- Swings ±115° in the fork of a robot's forearm and carries the drive that turns the tool. Payload 20 kg.
- Datum: pitch axis and the fork's middle; x toward the tool. The fork is 104 mm wide inside.
- Right: the pitch reducer's output face at 43 mm, 68 mm across, with ten M5 on 50 at 8.5 kN each and a 4 mm dowel. Peak torque 178 N m.
- Left: a 78 x 10 mm ball bearing, its outer end at 48 mm. The tool motor's plug leaves through its bore.
- Front: tool reducer with a 93 mm flange, seated at x = 91, eight M5 on 82. Its 60 mm square motor reaches back to x = -34.
- Below the nose, at x = 84: an M4 screw for a rotary union's stay.
- IP54; 300 a year.

The motor fills the middle, so the housing is a shell around it: a barrel across the fork and a nose toward the tool. I cast it in A356 with one core and treat it to T6, because its weight hangs at the arm's far end.

- The barrel is 120 mm across and 96 long, 4 mm clear of the fork on each side, with a wall of 5 to 6 mm.
- The nose is a round of 102 mm from x = 76 on, with a flat milled on each side, 49 mm from the middle. Past about 110° upward that part dips some 4 mm between the fork's cheeks. A full round would have only 1 mm on each side there, between two cast faces that can each be half a millimetre out, so they could rub. The flats give 3 mm, and leave 2.5 mm of metal round the tool reducer's flange.
- The reducer's ten screws clamp a 5 mm floor and hold 10 x 8.5 kN x 0.15 x 25 mm = 319 N m. Their bare heads would press 258 MPa into metal that yields at 180, so a 60 mm seat is faced for a steel ring.
- A 68 mm pilot centres the housing on the output. The dowel's slot only sets the angle.
- The motor's pocket is 63 mm square. The reducer's screws straddle its corners, which leaves 3.9 mm of metal between each thread and the pocket.

The model, in CadQuery:

```python
"""Wrist housing."""

import math
import cadquery as cq

STOCK = 3  # machining stock of the castings
SLIDE = 0.02
DOWEL_FLOAT = 1  # to either side of a dowel along its slot
SEAT_TIGHT = 0.025
PITCH = {3: 0.5, 4: 0.7, 5: 0.8, 6: 1, 8: 1.25, 10: 1.5, 12: 1.75}
TAP_DRILL = {3: 2.5, 4: 3.3, 5: 4.2, 6: 5, 8: 6.8, 10: 8.5, 12: 10.2}
CLEAR = {3: 3.4, 4: 4.5, 5: 5.5, 6: 6.6, 8: 9, 10: 11, 12: 13.5, 16: 18}
DRILL_POINT, JIG_POINT = 140, 118
ZERO_D, ZERO_DEPTH = 4, 5  # a two-pin gauge drops into the pair of holes across a joint when that axis is at zero
TOOL_MOTOR_SQUARE = 60  # 200 W
PITCH_OUTPUT, PITCH_HEIGHT = 68, 20
PITCH_OUT_CIRCLE, PITCH_OUT_COUNT, PITCH_OUT_SCREW = 50, 10, 5
PITCH_DOWEL_D = 4  # ISO 2338 h8: it slides through the wrist's slot into the output, and the load ring shuts it in
TOOL_WAVE_D, TOOL_CIRCLE, TOOL_COUNT, TOOL_SCREW = 93, 82, 8, 5  # size 20, with a motor flange
BEARING_OUTSIDE, BEARING_WIDTH = 78, 10
PITCH_RING_OUTSIDE = 59
PITCH_SEAT = 63
WRIST_R, WRIST_Y, WRIST_WALL, NOSE_R, NOSE_X, TOOL_SEAT = 60, 48, 6, 51, 94, 91
PITCH_FACE, PITCH_GRIP = PITCH_HEIGHT - PITCH_SEAT, 5
MOTOR_POCKET, MOTOR_POCKET_END, WRIST_DATUM, STAY_X = 63, 38, 20, 84
NOSE_FLAT = 49  # from the middle to either flat of the nose, which dips between the fork's cheeks at the top of the swing


def polygon(points):
    """A sketch through (x, y) or (x, y, radius of that corner)."""
    sketch = cq.Sketch().polygon([p[:2] for p in [*points, points[0]]])
    for p in points:
        if len(p) > 2:
            corner = cq.selectors.NearestToPointSelector((p[0], p[1], 0))
            sketch = sketch.vertices(corner).fillet(p[2]).reset()
    return sketch


def stepped_hole(d, depth, pilot, deep, point=DRILL_POINT):
    """A hole down from the origin, with the drill that goes before its tap or reamer."""
    tip = deep + pilot / 2 / math.tan(math.radians(point / 2))
    return (
        cq.Workplane("XZ")
        .polyline([(0, -tip), (pilot / 2, -deep), (pilot / 2, -depth), (d / 2, -depth), (d / 2, 1), (0, 1)])
        .close()
        .revolve(360, (0, 0, 0), (0, 1, 0))
    )


def tapped_hole(d, depth):
    return stepped_hole(d, depth, TAP_DRILL[d], depth + 2 * PITCH[d])


# knuckle, turned about Y
knuckle = (
    cq.Workplane("XY")
    .placeSketch(polygon([
        (0, -WRIST_Y),
        (WRIST_R - 5.8, -WRIST_Y),
        (WRIST_R - 1, 8 - WRIST_Y, 10),
        (WRIST_R, 0),
        (WRIST_R - 1, WRIST_Y - 8, 10),
        (WRIST_R - 5.8, WRIST_Y),
        (0, WRIST_Y),
    ]))
    .revolve(360, (0, 0, 0), (0, 1, 0))
)

# nose, turned about X, with a flat on either side
nose = (
    cq.Workplane("XY")
    .placeSketch(polygon([
        (0, 0),
        (NOSE_X, 0),
        (NOSE_X, NOSE_R),
        (NOSE_X - 18, NOSE_R, 3),
        (NOSE_X - 24, NOSE_R - 3, 4),
        (0, NOSE_R - 7),
    ]))
    .revolve(360, (0, 0, 0), (1, 0, 0))
    .intersect(cq.Workplane("XY").box(4 * NOSE_X, 2 * NOSE_FLAT, 4 * NOSE_R))
)

# The room of the tool motor, with the bores to either side of it
half, room_r = TOOL_MOTOR_SQUARE / 2 + STOCK, WRIST_R - WRIST_WALL
pilot_r = PITCH_OUTPUT / 2
ring_r = (PITCH_RING_OUTSIDE + 1) / 2
seat_r = (BEARING_OUTSIDE - SEAT_TIGHT) / 2
bearing_y = WRIST_Y - BEARING_WIDTH
room = (
    cq.Workplane("XY")
    .placeSketch(polygon([
        (0, -WRIST_Y),
        # output pilot
        (pilot_r + 0.5, -WRIST_Y),
        (pilot_r, 0.5 - WRIST_Y),
        (pilot_r, PITCH_FACE),
        # datum bore
        (WRIST_DATUM / 2, PITCH_FACE),
        (WRIST_DATUM / 2, PITCH_FACE + PITCH_GRIP),
        # seat of the load ring
        (ring_r, PITCH_FACE + PITCH_GRIP),
        (ring_r, -half),
        (room_r, -half, 4),
        (room_r, bearing_y - 3, 4),
        (BEARING_OUTSIDE / 2 - STOCK, bearing_y - 3),
        (BEARING_OUTSIDE / 2 - STOCK, bearing_y),
        # bearing seat
        (seat_r, bearing_y),
        (seat_r, WRIST_Y - 0.5),
        (seat_r + 0.5, WRIST_Y),
        (0, WRIST_Y),
    ]))
    .revolve(360, (0, 0, 0), (0, 1, 0))
)

# pocket of the tool motor
pocket = (
    cq.Workplane("YZ", origin=(MOTOR_POCKET_END, 0, 0))
    .rect(MOTOR_POCKET, MOTOR_POCKET)
    .extrude(NOSE_X - MOTOR_POCKET_END)
    .edges("|X")
    .fillet(8.5)
)

# tool reducer pilot
reducer_pilot = (
    cq.Workplane("XY")
    .polyline([
        (TOOL_SEAT, 0),
        (NOSE_X, 0),
        (NOSE_X, TOOL_WAVE_D / 2 + 0.5),
        (NOSE_X - 0.5, TOOL_WAVE_D / 2),
        (TOOL_SEAT, TOOL_WAVE_D / 2),
    ])
    .close()
    .revolve(360, (0, 0, 0), (1, 0, 0))
)

part = knuckle.union(nose).cut(room).cut(pocket).cut(reducer_pilot)

# bolt holes
output_face = cq.Workplane("XZ", origin=(0, PITCH_FACE, 0))
bolt_holes = (
    output_face
    .polarArray(PITCH_OUT_CIRCLE / 2, 180 / PITCH_OUT_COUNT, 360, PITCH_OUT_COUNT)
    .circle(CLEAR[PITCH_OUT_SCREW] / 2)
    .extrude(-(PITCH_GRIP + 1))
)

# A pilot centres the link; its dowel only sets the angle, in a slot that points at the axis
dowel_slot = (
    cq.Workplane("XZ", origin=(0, PITCH_FACE, 0))
    .pushPoints([(PITCH_OUT_CIRCLE / 2, 0)])
    .slot2D(PITCH_DOWEL_D + 2 * DOWEL_FLOAT, PITCH_DOWEL_D + SLIDE)
    .extrude(-(PITCH_GRIP + 1))
)

# reducer screws
reducer_screw = tapped_hole(TOOL_SCREW, 10).val()
reducer_screws = (
    cq.Workplane("YZ", origin=(TOOL_SEAT, 0, 0))
    .polarArray(TOOL_CIRCLE / 2, 180 / TOOL_COUNT, 360, TOOL_COUNT)
    .eachpoint(lambda loc: reducer_screw.moved(loc), True)
)

# zero marks: one hole of the pair by which an axis is mastered
zero_mark = stepped_hole(ZERO_D, ZERO_DEPTH, ZERO_D - 0.2, ZERO_DEPTH + 0.5, JIG_POINT)
pitch_mark = zero_mark.rotate((0, 0, 0), (1, 0, 0), 180).translate((0, 11 - WRIST_Y, 0.5 - WRIST_R))
tool_mark = zero_mark.translate((STAY_X, 0, NOSE_R))

# screw of the swivel's stay
stay_screw = tapped_hole(4, 10).rotate((0, 0, 0), (1, 0, 0), 180).translate((STAY_X, 0, -NOSE_R))

result = (
    part
    .cut(bolt_holes)
    .cut(dowel_slot)
    .cut(reducer_screws)
    .cut(pitch_mark)
    .cut(tool_mark)
    .cut(stay_screw)
)
```
